- Function: the sliding half of a detent that holds a drone's folding arm open or folded, letting go at about 0.2 N m.
- Datum: the hinge axis.
- A 3 mm steel pin runs through the middle.
- It slides in the arm's 7.6 mm bore, which has two opposite slots, 1.8 mm wide, reaching 4.6 mm from the axis. It must turn with the arm.
- A spring below, 7.3 mm outside and 5.3 inside, pushes up with 37 N at rest, and with 44 N while the lobes ride on the cam's face.
- Above is a fixed cam of glass-filled nylon, 7.6 mm across. Its notches come in opposite pairs, start 1.6 mm from the axis, are 0.7 mm deep, and widen from ±5° at the bottom to ±20° at the face. With the arm at either stop, a pair lies 6° beyond the line of the slots, so the arm is pressed home.
- Below the part, 0.9 mm is free at rest.
- No grease. 200,000 a year, four to a craft.

Sliding dry on glass-filled nylon under 44 N calls for a slippery, tough plastic. Acetal does that, and injection moulding forms the lobes and keys in one shot.

The body is a disc, 7.4 mm across and 1.7 thick, with a 3.2 mm hole for the pin. Two opposite lobes stand 0.7 mm high with the same ramps as the notches. As the notches lie 6° beyond the stops, the lobes rest on their ramps and keep pressing the arm home.

A bar 1.6 mm wide and 9 mm long crosses the disc and forms both keys. At 0.2 N m each key carries 0.2 / (2 × 0.0041) = 24 N on about 0.7 x 1.7 mm, or 20 MPa, which acetal stands.

Two flats lie 3.2 mm from the axis. The mould's gate is on one of them, so its scar cannot rub in the bore. Half a turn about the axis leaves the part unchanged, so it fits either way round.

The model, in build123d:

```python
"""Hinge follower, about the hinge axis, drawn with its lobes fully in the notches; z = 0 is the cam's upper face, 1.7 above the disc."""

import math
from build123d import *

PLAY = 0.1
LEAD_IN = 0.3
GATE_POCKET = 0.5
PIN_D = 3
CAM_D = 7.6
CAM_H = 1.7
LOBE_H = 0.7
LOBE_FROM = 1.9
LOBE_TIP = 5
LOBE_FOOT = 20
FOLLOWER_D = 7.4
FOLLOWER_H = 1.7
KEY_W = 1.6
KEY_R = 4.5
FOLLOWER_FLAT = FOLLOWER_D / 2 - GATE_POCKET  # two flats keep the gate's scar off the bore, either way round


def tan(degrees):
    return math.tan(math.radians(degrees))


def oblong(x0, x1, y0, y1, r=0):
    return [(x0, y0, r), (x1, y0, r), (x1, y1, r), (x0, y1, r)]


def grown(corners, by):
    """The corners (x, y, radius) of an outline, moved outward."""
    spots = [Vector(c[0], c[1]) for c in corners]
    hand = math.copysign(1, sum(a.cross(b).Z for a, b in zip(spots, spots[1:] + spots[:1])))
    out = []
    for before, here, after, corner in zip(spots[-1:] + spots, spots, spots[1:] + spots[:1], corners):
        u, v = (here - before).normalized(), (after - here).normalized()
        moved = here + Vector(u.Y + v.Y, -u.X - v.X) * (hand * by / (1 + u.dot(v)))
        radius = corner[2] if len(corner) > 2 else 0
        out.append((moved.X, moved.Y, radius and max(radius + by * hand * math.copysign(1, u.cross(v).Z), 0.3)))
    return out


def outline(corners, z=0, grow=0):
    """A closed wire of lines and corner arcs."""
    corners = grown(corners, grow)
    spots, ends = [Vector(c[0], c[1], z) for c in corners], []
    for before, here, after, (_, _, radius) in zip(spots[-1:] + spots, spots, spots[1:] + spots[:1], corners):
        u, v = (before - here).normalized(), (after - here).normalized()
        half = math.radians(u.get_angle(v)) / 2
        run = radius / math.tan(half)
        ends.append((here + u * run, here + (u + v).normalized() * (radius / math.sin(half) - radius), here + v * run) if radius else (here,))
    edges = []
    for corner, following in zip(ends, ends[1:] + ends[:1]):
        edges += [Edge.make_three_point_arc(*corner)] if len(corner) == 3 else []
        edges += [Edge.make_line(corner[-1], following[0])] if (corner[-1] - following[0]).length > 1e-6 else []
    return Wire(edges)


def prism(corners, z0, z1, draft=0, grow=0, on=Plane.XY):
    """The outline at z0, drawn to z1 and narrowing by the draft on its way."""
    with BuildPart() as feature:
        if draft:
            loft([Face(outline(corners, z0, grow)), Face(outline(corners, z1, grow - abs(z1 - z0) * tan(draft)))], ruled=True)
        else:
            extrude(Face(outline(corners, z0, grow)), z1 - z0, dir=(0, 0, 1))
    return on * feature.solid()


def block(x0, x1, y0, y1, z0, z1, draft=0, r=0, on=Plane.XY):
    return prism(oblong(x0, x1, y0, y1, r), z0, z1, draft, on=on)


def post(x, y, d, z0, z1, draft=0, on=Plane.XY):
    """A round pin of diameter d at z0, narrowing toward z1."""
    height, standing = abs(z1 - z0), (Align.CENTER, Align.CENTER, Align.MIN)
    with BuildPart(Plane((x, y, z0), x_dir=(1, 0, 0), z_dir=(0, 0, z1 - z0))) as feature:
        if draft:
            Cone(d / 2, d / 2 - height * tan(draft), height, align=standing)
        else:
            Cylinder(d / 2, height, align=standing)
    return on * feature.solid()


SIDE = Plane.YZ  # outlines (y, z), drawn along x


def lobes(z, turn=0, start=LOBE_FROM):
    """Two opposite ridges that stand on z; their ramps run toward the axis."""
    tip, foot = tan(LOBE_TIP), tan(LOBE_FOOT) + (tan(LOBE_FOOT) - tan(LOBE_TIP)) * PLAY / LOBE_H
    with BuildPart() as ridge:
        for r in (start, CAM_D / 2 + 0.5):
            with BuildSketch(SIDE.offset(r)):
                Polygon((-r * foot, z - PLAY), (r * foot, z - PLAY), (r * tip, z + LOBE_H), (-r * tip, z + LOBE_H), align=None)
        loft(ruled=True)
    return [ridge.part.rotate(Axis.Z, turn + half) for half in (0, 180)]


foot = -CAM_H - FOLLOWER_H
with BuildPart() as follower:
    add(post(0, 0, FOLLOWER_D, foot, -CAM_H))
    chamfer(follower.edges().group_by(Axis.Z)[0], LEAD_IN)
    add([lobe & post(0, 0, FOLLOWER_D - 0.2, foot, 0) for lobe in lobes(-CAM_H)])
    add(block(-KEY_R, KEY_R, -KEY_W / 2, KEY_W / 2, foot, -CAM_H))
    add(post(0, 0, PIN_D + 0.2, foot - 1, 0), mode=Mode.SUBTRACT)
    add(block(-FOLLOWER_D, FOLLOWER_D, -FOLLOWER_FLAT, FOLLOWER_FLAT, foot, 0), mode=Mode.INTERSECT)

result = follower.part
```
